A round food warmer stands on four strap legs that are bent inward to flat feet. Please design the piece that ties the feet together, so that they cannot spread or twist.

Datum: the unit's centre, at the level of the feet's top faces. Each foot is 50 wide and 3 thick and starts 70 from the centre. The feet point outward at 43 degrees either side of the x axis, on both sides.

The lid's rim passes 21 above the datum and must not touch. The worst sideways load is 100 N from a pull on the lid's handle, which one foot may have to pass on alone. Spilt soup and cleaning water will reach the piece, and it can be seen from the front. We build 3,000 units a year, with one in each.

A flat plate on top of the feet is enough, and it leaves the feet themselves on the table. Strength hardly matters: 100 N through a 50 x 2 mm section is 1 MPa. I use 2 mm stainless 304, laser cut, which leaves 19 mm under the lid's rim.

The plate is 198 x 194 mm with its corners cropped by 38 mm. Each cropped edge is 52 mm long, about the width of a foot, and crosses it nearly square, 112 mm from the centre. That gives 42 mm of overlap.

Four spot welds hold each foot, in two rows 82 and 105 mm out and 26 mm apart across the strap, so the foot cannot turn. The laser marks all sixteen places with dents 3 mm across and 0.3 mm deep. The outline's corners are rounded to 2 mm for the hands that clean round it.

CAD program (CadQuery, mm):

```python
"""Base plate."""

import cadquery as cq

LEG_ANGLE = 43
LEG_ANGLES = [-LEG_ANGLE, 180 + LEG_ANGLE, 180 - LEG_ANGLE, LEG_ANGLE]  # the front pair first
BASE_T, BASE_W, BASE_D, BASE_CROP = 2, 198, 194, 38
SPOT_D, SPOT_DEPTH, SPOT_RADII, SPOT_PITCH = 3, 0.3, (82, 105), 26  # the spot welds' dents are engraved by the laser


def spot_places():
    """Four spot welds on each foot."""
    return [
        (cq.Location((0, 0, 0), (0, 0, 1), a) * cq.Location((r, side * SPOT_PITCH / 2, 0))).toTuple()[0]
        for a in LEG_ANGLES
        for r in SPOT_RADII
        for side in (-1, 1)
    ]


base = (
    cq.Workplane("XY")
    .box(BASE_W, BASE_D, BASE_T, centered=(True, True, False))
    .edges("|Z")
    .chamfer(BASE_CROP)
    .edges("|Z")
    .fillet(BASE_T)
)
spots = (
    cq.Workplane("XY", origin=(0, 0, BASE_T))
    .pushPoints(spot_places())
    .circle(SPOT_D / 2)
    .extrude(-SPOT_DEPTH)
)

result = base.cut(spots)
```
